A UV-C lamp under a floor robot must not shine out sideways. We need the curtain that closes the gap between the robot's underside and the floor, all round the lamp. Datum: lamp centre on the floor, x along the lamp.

- Recess in the pan: roof at z = 12, 186 long, 52 wide at the ends and 65 wide in the middle (x = ±58, tapering to ±72).
- Lamp opening in that roof: 159 × 43, narrowing upward to 158 × 42, which is to stay clear.
- A steel guard, 182 long, 48 wide at the ends and 61 in the middle with the same taper, is screwed up against eight 5 mm posts. Its upper face lies at z = 10.8. Posts: (±85.5, ±15) and (±29, ±25.5).

The gap at the floor must stay under 3 mm, yet the robot crosses 3 mm door strips. The lamp is 254 nm, and the floor may be damp with disinfectant. Twenty a year.

Hours of 254 nm light and a lip that bends over door strips point to silicone. It must be black, filled with carbon, because clear silicone lets 254 nm through. It is pressed in a simple mould that parts at the flange.

- The lip ends 2 mm above a level floor, inside the 3 mm limit. It touches a 3 mm strip and bends. But while the drive wheels stand on the strip, the robot tips about its front caster, 112 mm ahead of them, and the rear of the lip, 95 mm behind them, rises by 3 × 207 / 112 = 5.5 mm. The gap there is then 7.5 mm, which misses the limit. A lip long enough to hold 3 mm there would press 2.5 mm into a level floor and drag the disinfectant along, so the lamp must be off while the robot crosses a strip. This is asked of the controller's designer: the lamp goes out as soon as the robot's gyroscope shows a tilt of 0.25°, when the rear lip has risen by 207 × tan 0.25° = 0.9 mm and the gap is 2.9 mm. It lights again only after 120 mm of level travel, more than the 112 mm from caster to wheels, so when the caster crosses first, the lamp is already out as the wheels climb. The floor passed meanwhile gets no dose.
- The curtain is about 1.1 mm thick at the lip and 1.5 mm near the flange. This taper is also the mould's draft.
- It runs round the outside of the guard, 0.3 mm from it at the top, so the guard's edge backs it when it is pushed inward.
- A 0.9 mm flange lies between guard and pan, so the skirt needs no screws of its own. A bead makes the flange 1.5 mm thick along a line just inside the guard's edge. The 1.2 mm gap squeezes that bead by a fifth, which grips the skirt and closes the light path.
- Holes of 5.3 mm let the posts through, and the lamp opening is left free.

The model, in build123d:

```python
"""Light skirt. The bead on its flange is drawn as moulded: the guard squeezes it."""

import math
from build123d import *

DRAFT = 1
SMALL, LARGE = 2.2, 2.9  # thread-forming screws
BOSS = {SMALL: 5, LARGE: 6.4}
PAN_Z = 10
RECESS_Z = PAN_Z + 2  # roof of the guard's recess
TUNNEL_L = 158
TUNNEL_W = 42
GUARD_L = 182
GUARD_W = 48
GUARD_R = 3
GUARD_MID_W, GUARD_TAPER = 61, (58, 72)  # it is wider between the wheel wells
GUARD_SCREWS = [(i * x, j * y) for x, y in ((85.5, 15), (29, 25.5)) for i in (1, -1) for j in (1, -1)]  # 58 apart at most
SKIRT_T = 0.9
SKIRT_BEAD = 1.5
SKIRT_Z = 2


def lean(height, draft=DRAFT):
    return abs(height) * math.tan(math.radians(draft))


def polygon(points):
    return Face(Wire.make_polygon(points))


def peg(x, y, root, tip, d, draft=DRAFT):
    """A round boss or hole, d across at its tip and wider toward its root."""
    plane = Plane((x, y, root), z_dir=(0, 0, tip - root))
    if not draft:
        return Solid.make_cylinder(d / 2, abs(tip - root), plane)
    return Solid.make_cone(d / 2 + lean(tip - root, draft), d / 2, abs(tip - root), plane)


def drafted(face, root, tip, draft=DRAFT):
    """A flat outline of lines and arcs, true at its tip and wider toward its root."""
    face = face.faces()[0]
    prism = Solid.extrude(face.moved(Pos(0, 0, root)), (0, 0, tip - root))
    sides = [f for f in prism.faces() if abs(f.normal_at().Z) < 0.5]
    return prism.draft(sides, Plane((0, 0, tip), z_dir=(0, 0, tip - root)), draft) if draft else prism


def bar(x0, x1, y0, y1, root, tip, r=0, draft=DRAFT):
    """A rib, pad or pocket with corners of radius r, true at its tip."""
    face = Face.make_rect(abs(x1 - x0), abs(y1 - y0)).moved(Pos((x0 + x1) / 2, (y0 + y1) / 2))
    return drafted(face.fillet_2d(r, face.vertices()) if r else face, root, tip, draft)


def guard_corners(grow):
    """A quarter of the guard's outline, made larger by grow, from its corner to its long side."""
    (x0, x1), step = GUARD_TAPER, (GUARD_MID_W - GUARD_W) / 2
    shift = grow * math.tan(math.atan2(step, x1 - x0) / 2)
    return [(GUARD_L / 2 + grow, GUARD_W / 2 + grow), (x1 + shift, GUARD_W / 2 + grow), (x0 + shift, GUARD_MID_W / 2 + grow)]


def guard_plan(grow):
    quarter = guard_corners(grow)
    half = quarter + [(-x, y) for x, y in reversed(quarter)]
    plan = polygon(half + [(-x, -y) for x, y in half])
    return plan.fillet_2d(GUARD_R + grow, [v for v in plan.vertices() if abs(v.X) > GUARD_L / 2 + grow - 0.1])


z = RECESS_Z - SKIRT_T
with BuildPart() as skirt:
    add(drafted(guard_plan(1.6), RECESS_Z, SKIRT_Z))
    add(drafted(guard_plan(0.3), SKIRT_Z, z), mode=Mode.SUBTRACT)
    tip = RECESS_Z - SKIRT_BEAD
    add(drafted(guard_plan(-0.9), z, tip, 0) - drafted(guard_plan(-2), z, tip, 0))
    add(bar(-TUNNEL_L / 2, TUNNEL_L / 2, -TUNNEL_W / 2, TUNNEL_W / 2, z, RECESS_Z, 2, 0), mode=Mode.SUBTRACT)
    add([peg(sx, sy, z, RECESS_Z, BOSS[SMALL] + 0.3, 0) for sx, sy in GUARD_SCREWS], mode=Mode.SUBTRACT)

result = skirt.part
```
